This plate, 150 a year, rolls on three balls under a bonder's work table and carries the table's motor slide while a hand lever moves it within a circle 14 mm across. From the table's axis and the plate's underside, it takes Ø30 × 3 race pads at (0, −105) and (±80, 70) with faces at z 1.5, four guide rollers beneath at (±10.5, ±56), two of them on spring arms, two slide rails 100 × 9 × 8 on z 10 with races at x ±39.5, a motor bracket at y 92, and the lever's arm on M5 screws at (−108, −25) and (−126, −25). On top it takes two limit switches, on M2 screws at (61.25, −16.5), (70.75, −16.5), (56.25, 12.75) and (65.75, 12.75), and a pressed-in Ø4 pin at (−20, −36) that stops the slide. A fixed Ø6 pin ends the travel, and two base rollers are screwed down from above once the plate is in place; in mid travel the pin stands at (70, −40) and the rollers at (±84, −10.5). The slide bears 5 kg and 150 N of screw thrust.

Everything that must stay parallel, balls below and rails above, meets in this plate, so I mill it from one piece of 6061. It is light for the hand, and at 12 mm thick it keeps 7.5 mm over the pad seats, which are 4.5 mm deep and bored in one set-up.

The rails lie in a recess 2 mm deep. Its right wall, at x 48.5, is the shoulder that aligns one rail; the left side leaves room for a bar that preloads the other.

A Ø20 hole round the Ø6 pin gives 20 − 6 = 14 mm of travel in every direction. Shallow pockets underneath, 1.5 mm deep, free the spring arms. A window on the left and a Ø9 hole on the right let a key reach the base rollers' screws. The hole is at x 82, so the plate is held 2 mm to the right of mid travel while that screw goes in.

The outline narrows to the single ball in front, which saves weight, and an ear on the left reaches out to x −136 for the lever's arm.

CAD program (CadQuery, mm):

```python
"""Manipulator plate. x and y run from the table's axis; z = 0 is the bench, 42 below the plate's underside."""

import math
import cadquery as cq

SIDES = (-1, 1)
PITCH = {2: 0.4, 4: 0.7}
CLEARANCE = {5: 5.5}
PRESS = 0.02  # seats of pins and bearing rings are reamed this much under their size
FINE_TRAVEL, MOUSE_RATIO, TABLE_SHIFT, TABLE_Y = 14, 6, 2, -5  # the fine travel is a circle; the table stands 2 right of its middle
STEP_BACK = 4
REVERSE = 0.25
OVERRUN = 1.5  # from each end of the working travel to the stop; the limit switches trip in between
FRONT_END, REAR_END = STEP_BACK + OVERRUN, REVERSE + OVERRUN
PLATE_Z, RAIL_SEAT, PLATE_TOP, PLATE_BACK = 42, 52, 54, 92
PAD_D = 30
PAD_T = 3
PAD_SUNK = 1.5
BALLS = [(0, -105), (-80, 70), (80, 70)]
CROSS_Z = 34
ROLLER_W = 6
ROLLER_OFF = 10.5
ROLLER_SPAN = 56
ROLLER_TURN = -60
ROLLER_ARM_L = 44
ROLLER_ARM_T = 4
BASE_SPAN = 84
ROLLER_SHIM = 1
ROLLER_ARM_Z = CROSS_Z + (ROLLER_W + ROLLER_ARM_T) / 2 + ROLLER_SHIM
FIXED_ROLLER_SCREWS = [(-ROLLER_OFF, side * ROLLER_SPAN) for side in SIDES]
ROLLER_ARM_SCREWS = [(ROLLER_OFF + x * math.cos(math.radians(ROLLER_TURN)), side * ROLLER_SPAN + x * math.sin(math.radians(ROLLER_TURN)))
                     for side in SIDES for x in (ROLLER_ARM_L - 12, ROLLER_ARM_L - 4)]
TRAVEL_PIN, STAGE_STOP, PLATE_WINDOW = (70, -40), (-20, -36), (-91, -63, -35, 42)
TRAVEL_HOLE, KEY_HOLE = FINE_TRAVEL + 6, 9  # round the travel pin, and over the screw of the right base roller
RAIL_W = 9
RAIL_X = 39.5
RAIL_HOLES, RAIL_HOLE_X = (-37.5, -12.5, 12.5, 37.5), 5.5  # crossed roller guide, size 3 x 100
GIB_W, GIB_FACE = 8, -RAIL_X - RAIL_W - 0.5  # the right rail lies against a shoulder; set screws in a bar preload the left one
GIB_SCREWS = [(GIB_FACE - GIB_W / 2, y) for y in (-25, 0, 25)]
FIXED_RAIL_SCREWS = [(side * (RAIL_X + RAIL_HOLE_X), y) for side in SIDES for y in RAIL_HOLES]
STEPPER_Y = PLATE_BACK + 6
STEPPER_SCREW_D, STEPPER_SCREW_L = 4, 14
DOG_HALF, PLUNGER_TIP, PLUNGER_PUSH = 3, 8.9, 0.9  # the dog presses each switch in before the carriage meets its stop
LIMIT_SWITCHES = [(66, PLUNGER_PUSH - DOG_HALF - FRONT_END - PLUNGER_TIP),
                  (61, DOG_HALF + REAR_END + PLUNGER_TIP - PLUNGER_PUSH)]
LIMIT_T = 6.4
LIMIT_HOLE = 4.75
LIMIT_SCREW_D, LIMIT_SCREW_L = 2, 10
LIMIT_SCREWS = [(x + side * LIMIT_HOLE, y) for x, y in LIMIT_SWITCHES for side in SIDES]
MOUSE_PIVOT = (-214, -15, 36)  # the lowest of the hand lever's three swivels, from the middle of the machine
MOUSE_ROD_H = 81
SWIVEL_W = 4
MOUSE_ARM_Z = MOUSE_PIVOT[2] + MOUSE_ROD_H / MOUSE_RATIO - SWIVEL_W / 2
MOUSE_ARM_SCREWS = [(x, MOUSE_PIVOT[1] - TABLE_Y - 15) for x in (-108, -126)]


def pocket(z0, z1, x0, x1, y0, y1, radius):
    """A block with rounded upright edges, to be cut away."""
    return (
        cq.Workplane("XY", origin=((x0 + x1) / 2, (y0 + y1) / 2, z0))
        .rect(x1 - x0, y1 - y0)
        .extrude(z1 - z0)
        .edges("|Z")
        .fillet(radius)
    )


corners = [(-22, -125, 12), (22, -125, 12), (102, -55, 20), (102, PLATE_BACK, 15), (-102, PLATE_BACK, 15),
           (-102, -12, 8), (-136, -12, 6), (-136, -38, 6), (-102, -45, 20)]
plate = (
    cq.Workplane("XY", origin=(0, 0, PLATE_Z))
    .polyline([(x, y) for x, y, _ in corners])
    .close()
    .extrude(PLATE_TOP - PLATE_Z)
)
for x, y, radius in corners:
    corner = cq.selectors.NearestToPointSelector((x, y, (PLATE_Z + PLATE_TOP) / 2))
    plate = plate.edges("|Z").edges(corner).fillet(radius)

plate = (
    plate
    .cut(pocket(RAIL_SEAT, PLATE_TOP, GIB_FACE - GIB_W, RAIL_X + RAIL_W, -70, PLATE_BACK + 10, 8.5))
    .cut(pocket(RAIL_SEAT - 1, RAIL_SEAT, -RAIL_X, RAIL_X, -66, PLATE_BACK + 10, 8.5))
    .cut(pocket(MOUSE_ARM_Z, PLATE_TOP, -150, -99, -65, 5, 8.5))
    .cut(pocket(PLATE_Z, PLATE_TOP, *PLATE_WINDOW, 8))
)
for side in SIDES:  # room for the head and spring of each arm
    room = pocket(ROLLER_ARM_Z, ROLLER_ARM_Z + ROLLER_ARM_T / 2 + 1.5, -9, ROLLER_ARM_L - 18, -8, 23, 4.5)
    plate = plate.cut(room.rotate((0, 0, 0), (0, 0, 1), ROLLER_TURN).translate((ROLLER_OFF, side * ROLLER_SPAN, 0)))

pads = cq.Workplane("XY", origin=(0, 0, PLATE_Z)).pushPoints(BALLS).circle(PAD_D / 2).extrude(PAD_T + PAD_SUNK)
plate = plate.cut(pads)

# holes from the top
limit_pitch = PITCH[LIMIT_SCREW_D]
plate = (
    plate.copyWorkplane(cq.Workplane("XY", origin=(0, 0, PLATE_TOP)))
    .pushPoints([STAGE_STOP]).hole(4 - PRESS)
    .pushPoints([TRAVEL_PIN]).hole(TRAVEL_HOLE)
    .pushPoints([(BASE_SPAN - TABLE_SHIFT, -ROLLER_OFF)]).hole(KEY_HOLE)
    .pushPoints(FIXED_ROLLER_SCREWS).hole(4)
    .pushPoints(ROLLER_ARM_SCREWS + FIXED_RAIL_SCREWS + GIB_SCREWS).hole(3)
    .pushPoints(MOUSE_ARM_SCREWS).hole(CLEARANCE[5])
    .pushPoints(LIMIT_SCREWS).hole(LIMIT_SCREW_D, LIMIT_SCREW_L + 1.5 * limit_pitch - LIMIT_T)
    .pushPoints(LIMIT_SCREWS).hole(LIMIT_SCREW_D - limit_pitch, LIMIT_SCREW_L + 3.5 * limit_pitch - LIMIT_T)
)

# threads for the stepper plate, in the back edge
stepper_pitch = PITCH[STEPPER_SCREW_D]
stepper_screws = [(side * 29, 0) for side in SIDES]
back = cq.Plane(origin=(0, PLATE_BACK, PLATE_Z + 4.5), xDir=(1, 0, 0), normal=(0, 1, 0))
plate = (
    plate.copyWorkplane(cq.Workplane(back))
    .pushPoints(stepper_screws)
    .hole(STEPPER_SCREW_D, STEPPER_SCREW_L + 1.5 * stepper_pitch - (STEPPER_Y - PLATE_BACK))
    .pushPoints(stepper_screws)
    .hole(STEPPER_SCREW_D - stepper_pitch, STEPPER_SCREW_L + 3.5 * stepper_pitch - (STEPPER_Y - PLATE_BACK))
)

result = plate
```
